Each exhaust duct of a furnace gas head ends under a hood that gathers 50 slm of spent gas and powder into a round elbow. This part is the hood's roof and both its ends. Flat plates close the back and front.

Take heights from the ledge on which the hood stands, and distances out from the head's middle.

- Opening in the ledge: 172 mm long, 43.5 to 57.3 mm out.
- Back plate: upright, its inner face 40 mm out.
- Front plate: starts 63.5 mm out at the ledge and leans outward by 24.5°.
- Elbow: 50.8 mm outside, 46 mm bore, standing upright with its axis 72.5 mm out and its foot 89 mm high.
- Rubber stoppers on the ledge begin 120 mm either side of centre.

The elbow and its flange weigh 0.76 kg, or 7.5 N. Inside pressure is at most 3 mbar below the room. Quantity: 240 a year.

The gas has to go from a long, narrow opening to a round tube. One strip of 1.5 mm 316L with two bends of 54° does that; it is laser cut and folded on a press brake, with an inside radius of 1.5 mm.

At the foot the slopes stand 180 mm apart inside, 4 mm clear of the opening at each end and well short of the stoppers. At the top they are 54 mm apart. That leaves about 52.5 mm of flat roof between the bends, just enough for the 50.8 mm elbow; on a narrower roof its weld would run onto the bends.

The roof's hole is 46 mm, the same as the elbow's bore, so the tube stands on a full ring of sheet and there is no step in the gas path.

Each slope widens from 23.5 mm at the ledge to 63.4 mm at the roof. Its front edge thereby follows the leaning plate, and its back edge stays straight against the upright one.

The model, in build123d:

```python
"""Hood saddle. The hood's top and both slopes."""

from math import atan2, cos, radians, sin, tan
from build123d import *

SHEET = 1.5
SHROUD_W = 127
BAY_Y = 35.5  # half the pipe bay between the two ducts
HOOD_FOOT_X, HOOD_TOP_X, HOOD_H, HOOD_LEAN = 90, 27, 87.5, 24.5  # inside sizes; the front leans outward
HOOD_Y = BAY_Y + 2 * SHEET
ELBOW_D = 50.8
ELBOW_Y = 72.5
ELBOW_WALL = 2.4
ELBOW_BORE = ELBOW_D - 2 * ELBOW_WALL


def folded(plane, corners, width, t, radius=None):
    """A strip along a mid-line in the plane, centred on it."""
    with BuildPart() as strip:
        with BuildLine(plane) as path:
            FilletPolyline(corners, radius=radius or 1.5 * t)
        start, second = (plane.from_local_coords(c) for c in corners[:2])
        with BuildSketch(Plane(start, x_dir=plane.z_dir, z_dir=second - start)):
            Rectangle(width, t)
        sweep(path=path.line)
    return strip.part


slope = atan2(HOOD_H, HOOD_FOOT_X - HOOD_TOP_X)
foot = (HOOD_FOOT_X + SHEET / 2 * sin(slope), SHEET / 2 * cos(slope))
top = (HOOD_TOP_X + SHEET / 2 * tan(slope / 2), HOOD_H + SHEET / 2)
near, far = HOOD_Y + SHEET, SHROUD_W / 2 + HOOD_H * tan(radians(HOOD_LEAN))
with BuildPart() as saddle:
    add(folded(Plane.XZ.offset(-(near + far) / 2), [(-foot[0], foot[1]), (-top[0], top[1]), top, foot], far - near, SHEET))
    for side in (-1, 1):
        run = Vector(side * (HOOD_TOP_X - HOOD_FOOT_X), 0, HOOD_H)
        with BuildSketch(Plane((side * HOOD_FOOT_X, 0, 0), x_dir=run, z_dir=run.cross(Vector(0, 1, 0)))):
            Polygon((0, SHROUD_W / 2), (run.length, far), (0, far), align=None)
        extrude(amount=SHEET, both=True, mode=Mode.SUBTRACT)
    with Locations((0, ELBOW_Y, HOOD_H + SHEET)):
        Hole(ELBOW_BORE / 2, SHEET)

result = saddle.part
```
